- Holds a magnetic encoder's reader behind the brake on a motor's tail.
- Origin on the motor axis; the plate lies flat on the brake's end face, which is 76 mm in diameter.
- Three M4 screws that hold the brake to the motor pass through at radius 33 mm, at 60, 180 and 300 degrees. They are 50 mm long and must engage the motor by at least 6 mm; the brake is 37 mm thick.
- A 10 mm shaft turns through the middle at up to 3000 rpm.
- Reader: 25 x 35 mm foot centred at x = 23.2 mm, to be fully backed at its outer corners. Two M3 screws at x = 27.7, y = ±14 mm reach 4.5 mm past its foot.
- Must not disturb the magnetic field.
- Dry, inside a closed hull; 400 a year.

I make the plate 6 mm thick. The long screws then still engage the motor by 7 mm, and the reader's M3 screws get their full 4.5 mm of thread. Aluminium 5052 is non-magnetic and can be laser cut at 6 mm. The two M3 holes are then drilled and tapped in a jig, and tumbling takes off the burrs.

The outside is 82 mm across, a little larger than the brake. The reader's outer corners reach 39.3 mm from the axis, so a plate of the brake's own 38 mm radius would leave them hanging.

A 24 mm hole clears the turning shaft by 7 mm all round. Three 4.5 mm holes let the brake's own screws clamp the plate, so it needs no fixings of its own. No bends or pockets are needed, and the dry place lets the metal stay bare.

CAD program (OpenSCAD, mm):

```openscad
// Encoder plate.

$fn = 96;

BRAKE_D = 76;
BRAKE_BOLT_R = 33;
ENCODER_PLATE_T = 6;
ENCODER_SCREWS = [[27.7, -14], [27.7, 14]];
CLEAR_M4 = 4.5;

function polar(r, angle) = [r * cos(angle), r * sin(angle)];

function ring(r, count, start = 0) =
    [for (k = [0 : count - 1]) polar(r, start + 360 * k / count)];

// Round holes, to be taken from a sketch.
module holes(points, d) {
    for (p = points)
        translate(p)
            circle(d = d);
}

BRAKE_BOLTS = ring(BRAKE_BOLT_R, 3, 60);

linear_extrude(height = ENCODER_PLATE_T)
    difference() {
        circle(r = BRAKE_D / 2 + 3, $fn = 192);
        circle(r = 12);
        holes(BRAKE_BOLTS, CLEAR_M4);
        holes(ENCODER_SCREWS, 3);  // M3
    }
```
